This is the plate at the end of a 20 kg robot arm that grippers bolt to. The tool side is ISO 9409-1-50-6-M6, with its face as datum: spigot 63 h7, recess 31.5 H7, six M6 threads on a 50 mm circle, and a 6 H7 pin hole on that circle midway between two threads, at 0°.

Behind it is a round aluminium body with a pocket 97 mm across and 11 mm deep, its mouth 6 mm behind the datum. In the pocket's floor are a 62 mm opening to a circuit board, four M6 threads on a 76 mm circle at 45°, and a 4 mm pin on a 78 mm circle at 90°, standing 5 mm out. The wrist's peak moment is 107 N m. Splashes must not reach the board. Grippers are changed often. Make it for 600 arms a year.

Gripper screws go in and out for years, so the threads need a strong alloy, yet mass at the hand costs payload. Turned 7075-T6 weighs about 0.25 kg here; steel would be 0.70.

The standard fixes the front: a 63 spigot 6 high, and a 31.5 recess 6 deep. Behind it a Ø96.9 disc, 11 thick, fills the pocket with 0.1 play. The six M6 threads are 10 deep and blind. With run-out and drill point they end 4 mm short of the back, so no water passes through them.

Four counterbores on Ø76 sink the fixing screws 0.5 under the rim, and leave 4.5 mm under each head. At 107 N m the worst screw sees 4 × 107 / (4 × 0.076) = 1.4 kN. An O-ring groove of 63 bore, 2 wide and 1.15 deep, lies in the back, between the body's opening and the screws. A blind 4 mm hole takes the pin.

The model, in CadQuery:

```python
"""Tool flange. ISO 9409-1-50-6-M6; z = 0 is the tool's face, and +z points at the tool."""

import math
import cadquery as cq

METRIC = {  # pitch, core, clear, head, key, bore: the counterbore for a cap screw
    2: (0.4, 1.6, 2.4, 3.8, 1.5, 4.3), 2.5: (0.45, 2.05, 2.9, 4.5, 2, 5), 3: (0.5, 2.5, 3.4, 5.5, 2.5, 6),
    4: (0.7, 3.3, 4.5, 7, 3, 8), 5: (0.8, 4.2, 5.5, 8.5, 4, 9.5), 6: (1, 5, 6.6, 10, 5, 11),
}
RUN_OUT = 2  # pitches of core hole under a blind thread
PRESS = 0.02
LEAD = 0.5  # lead-in chamfers
GLAND = dict(cord=1.5, width=2, depth=1.15)  # the O-ring's cord and its groove: squeezed by 23 %, filled to 77 %
FLANGE = dict(spigot=63, rise=6, recess=31.5, recess_depth=6, d=97, play=0.1, thick=11, o_ring=63)  # ISO 9409-1-50-6-M6

# screws or pins on a circle, the first at start degrees
THREADS = dict(count=6, circle=50, start=30, d=6, length=10)
PIN = dict(count=1, circle=50, start=0, d=6, length=6)
SCREWS = dict(count=4, circle=76, start=45, d=6, length=16)
DOWEL = dict(count=1, circle=78, start=270, d=4, length=10)  # the start is counted from behind: its 270 is 90 seen from the tool


def polar(r, degrees, z=0):
    return r * math.cos(math.radians(degrees)), r * math.sin(math.radians(degrees)), z


def turned(*corners):
    """A turned piece from its corners (diameter, z)."""
    points = [(d / 2, z) for d, z in corners]
    return cq.Workplane("XZ").polyline(points).close().revolve(360, (0, 0, 0), (0, 1, 0))


def at_ring(ring, tool):
    """Copies of a tool at the places of a ring."""
    places = cq.Workplane("XY").polarArray(ring["circle"] / 2, ring["start"], 360, ring["count"])
    return places.eachpoint(lambda loc: tool.val().moved(loc))


def blind_hole(d, depth, point=0.18):
    """A drilled hole down from z = 0, with the drill's point."""
    return turned((0, 0.5), (d, 0.5), (d, -depth), (0, -depth - point * d))


def tapped_hole(d, depth):
    """A blind thread down from z = 0, with its run-out."""
    pitch, core = METRIC[d][:2]
    bottom = depth + RUN_OUT * pitch
    return turned((0, 0.5), (d, 0.5), (d, -depth), (core, -depth), (core, -bottom), (0, -bottom - 0.18 * core))


def face_groove(bore, z):
    """An O-ring's groove in a face that looks down from z"""
    outer = bore + 2 * GLAND["width"]
    return cq.Workplane("XY", origin=(0, 0, z)).circle(outer / 2).circle(bore / 2).extrude(GLAND["depth"])


f = FLANGE
back, spigot = -f["rise"] - f["thick"], f["spigot"] - 0.02
screw_seat = -f["rise"] - SCREWS["d"] - LEAD
_, _, clear, _, _, bore = METRIC[SCREWS["d"]]

flange = (
    cq.Workplane("XY", origin=(0, 0, back))
    .circle((f["d"] - f["play"]) / 2)
    .extrude(f["thick"])
    .edges("%CIRCLE")
    .chamfer(LEAD)
    .union(cq.Workplane("XY").circle(spigot / 2).extrude(-f["rise"]))
    .copyWorkplane(cq.Workplane("XY"))
    .hole(f["recess"] + 0.01, f["recess_depth"])
    .faces(">Z")
    .edges()
    .chamfer(1)
)
flange = (
    flange.cut(face_groove(f["o_ring"], back))
    .cut(at_ring(THREADS, tapped_hole(THREADS["d"], THREADS["length"])))
    .cut(at_ring(PIN, blind_hole(PIN["d"], PIN["length"] + 0.6)))
    .copyWorkplane(cq.Workplane("XY", origin=(0, 0, -f["rise"])))
    .polarArray(SCREWS["circle"] / 2, SCREWS["start"], 360, SCREWS["count"])
    .cboreHole(clear, bore, -f["rise"] - screw_seat)
)
dowel_hole = (
    blind_hole(DOWEL["d"] + PRESS, DOWEL["length"] / 2 + 0.6)
    .rotate((0, 0, 0), (1, 0, 0), 180)
    .translate(polar(DOWEL["circle"] / 2, -DOWEL["start"], back))
)

result = flange.cut(dowel_hole)
```
